We need the plate that closes the right front corner of a drilling robot's steel base frame. Measure x outward from the robot's middle and z up from the floor.

Meeting its back: the side rail (x 205 to 209.8, z 50 to 220), the tower's pad (x 150 to 250, z 220.5 to 230) and a wheel cover (top at z 230, out to x 362). The skirt's inner face is at x 362, z 140 to 230. A door jamb in the plate's own plane ends at x 175.

A front panel needs four M5 threads at x 220 and 244, z 244 and 270. A floor sensor behind takes four M5 screws at x 220 and 244, z 60 and 86. An M8 eye bolt at x 272, z 207 takes 450 N from a strap.

An edge sensor 60 mm behind, with its eye at x 343, z 195, must see the floor ahead and outside. 60 a year.

Rail, pad and wheel cover meet this piece in one plane, so it stays flat: S235, 4.76 mm thick, laser-cut, welded into the frame and powder coated with it. That thickness takes M5 threads directly, with nearly six turns, so the front panel needs no nuts.

- The inner edge stands at x 176, 1 mm clear of the jamb.
- Only a tab 47 mm wide rises above z 230. It ends at z 280, 10 mm above the upper screws.
- The lower outer corner is cut off from x 285 at the bottom edge to z 140 at the skirt. A square corner would stand in the edge sensor's view.
- The bottom edge is at z 50, level with the rail's front end.
- The floor sensor gets four 5.5 mm holes and the eye bolt a 9 mm one, 23 mm below the wheel cover, which backs the plate against the strap's pull. There are also two 8 mm holes at z 208.

CAD program (FreeCAD, mm):

```python
"""Right front plate."""

import FreeCAD as App
import Part
from FreeCAD import Vector

T2 = 1.9
T3 = 3.04
T5 = 4.76
CLEAR = {3: 3.4, 4: 4.5, 5: 5.5, 6: 6.6, 8: 9, 10: 11}
HALF = 365
BELLY_Z = 50
CORNER_Z = 140
SEAM_Z = 230
FACE_Y = T2 + T5  # the back of the front plates and jambs
JAMB_X = (120, 175)
FORE = Vector(0, -1, 0)


def holes(seats, d, depth):
    """Cylinders that go back from points on the front."""
    return [Part.makeCylinder(d / 2, depth, at, -FORE) for at in seats]


CHEEK_SCREWS = [Vector(x, 0, z) for z in (244, 270) for x in (220, 244)]
FRONT_EYE = Vector(272, T2, 207)
DROP_X = 232
DROP_Z = 73
DROP_SCREWS = [Vector(DROP_X + u, T2, DROP_Z + v) for v in (-13, 13) for u in (-12, 12)]
tab_top = 280
screws = CHEEK_SCREWS

outline = [(JAMB_X[1] + 1, BELLY_Z), (285, BELLY_Z), (HALF - T3, CORNER_Z), (HALF - T3, SEAM_Z), (256, SEAM_Z), (256, tab_top), (209, tab_top),
           (209, SEAM_Z), (JAMB_X[1] + 1, SEAM_Z)]
points = [Vector(x, FACE_Y, z) for x, z in outline]
plate = Part.Face(Part.makePolygon(points + points[:1])).extrude(FORE * T5)

cutters = holes([Vector(x, T2, 208) for x in (222, 336)], 8, T5)
cutters += holes(screws, 5, 10)
cutters += holes([FRONT_EYE], CLEAR[8], T5)
cutters += holes(DROP_SCREWS, CLEAR[5], T5)
plate = plate.cut(cutters)

result = plate
Part.show(result)
```
